- One motor must turn four lift screws together. This wheel links them round an open centre.
- Datum: wheel axis, lower face of its bearing at z = 0, in mm.
- Screw gears: module 2, 46 teeth, 20° pressure angle, axes on a radius of 198, teeth from z = 2 to 20.
- Driving pinion: 23 teeth, axis at a radius of 175, up to 704 N at the pitch circle.
- Bearing: outer ring 175 across and 18 wide. It turns with the wheel and must be tight. Only its outer ring, 153.6 inside, may be touched.
- A fixed clamp ring, 150 across, lies above the bearing from z = 18 to 22.
- 45 rpm for a few seconds at a time, greased, in factory dust.
- The vehicle is short of weight allowance, and the bearing must be replaceable.
- 50 a year.

The screw gears fix the teeth: 2 × 198 / 2 − 46 = 152 of module 2, on a pitch circle of 304. The pinion's 175 agrees.

The blank is laser-cut from heat-treated 42CrMo4 plate, its bearing seat is milled and the teeth are hobbed. Hobbing after heat treatment avoids distortion in a thin ring. At 20 mm face width the tooth root sees about 704 / (20 × 2 × 0.35) = 50 MPa, so the teeth need no further hardening for strength.

The seat is 174.95 across and 18 deep, a press fit. A 2 mm lip above it, 166 inside, rests on the bearing's outer ring and clears the clamp ring by 8 mm all round.

Twelve 32 mm holes take out 1.5 kg and leave 14.5 mm of rim under the teeth. Four M6 threads hold the wheel for machining and later draw it off.

The part in CadQuery (millimetres):

```python
"""Ring gear."""

import math
import cadquery as cq

LEAD_IN = 0.5


def polar(r, angle):
    return r * math.cos(math.radians(angle)), r * math.sin(math.radians(angle))


def circle_of(n, r, start=0):
    return [polar(r, start + k * 360 / n) for k in range(n)]


LIFT_MODULE = 2
RING_TEETH = 152
BACKLASH = 0.08
RING_BEARING_D = 175
RING_BEARING_W = 18
RING_BEARING_SEAT = RING_BEARING_D - 0.05  # N7
RING_GEAR_JACKS = circle_of(4, 102, 15)  # M6, to hold it for machining and to draw it off
RING_GEAR_T, RING_GEAR_LIP, RING_GEAR_HOLES, RING_GEAR_HOLE = 20, 166, circle_of(12, 119), 32


def teeth(module, count):
    """An involute spur gear of 20 degrees, with a tooth on +x."""
    pitch_r, pressure = module * count / 2, math.radians(20)
    base_r, root_r, tip_r = pitch_r * math.cos(pressure), pitch_r - 1.25 * module, pitch_r + module
    form_r = max(base_r, pitch_r - 0.9 * module)

    def half(r):
        a = math.acos(base_r / r)
        return math.degrees((math.pi * module / 2 - BACKLASH) / (2 * pitch_r) + math.tan(pressure) - pressure - math.tan(a) + a)

    step = 360 / count
    foot = min(half(form_r) + math.degrees(0.38 * module / root_r), 0.47 * step)
    flank = [(root_r, foot), (0.7 * root_r + 0.3 * form_r, 0.7 * half(form_r) + 0.3 * foot),
             *((r, half(r)) for r in (form_r, (form_r + tip_r) / 2, tip_r))]
    outline = cq.Workplane("XY").moveTo(*polar(root_r, -foot))
    for k in range(count):
        rise, fall = ([polar(r, k * step + s * a) for r, a in flank] for s in (-1, 1))
        if k > 0:
            outline = outline.lineTo(*rise[0])
        outline = (
            outline.threePointArc(rise[1], rise[2])
            .threePointArc(rise[3], rise[4])
            .threePointArc(polar(tip_r, k * step), fall[4])
            .threePointArc(fall[3], fall[2])
            .threePointArc(fall[1], fall[0])
        )
    return outline.close()


# bearing seat with its lead-in, and the lip above it
bore = (
    cq.Workplane("XZ")
    .polyline([
        (0, 0),
        (RING_BEARING_SEAT / 2 + LEAD_IN, 0),
        (RING_BEARING_SEAT / 2, LEAD_IN),
        (RING_BEARING_SEAT / 2, RING_BEARING_W),
        (RING_GEAR_LIP / 2, RING_BEARING_W),
        (RING_GEAR_LIP / 2, RING_GEAR_T),
        (0, RING_GEAR_T),
    ])
    .close()
    .revolve(360, (0, 0, 0), (0, 1, 0))
)
holes = cq.Workplane("XY").pushPoints(RING_GEAR_HOLES).circle(RING_GEAR_HOLE / 2).extrude(RING_GEAR_T)
jacks = cq.Workplane("XY").pushPoints(RING_GEAR_JACKS).circle(6 / 2).extrude(RING_GEAR_T)

result = teeth(LIFT_MODULE, RING_TEETH).extrude(RING_GEAR_T).cut(bore).cut(holes).cut(jacks)
```
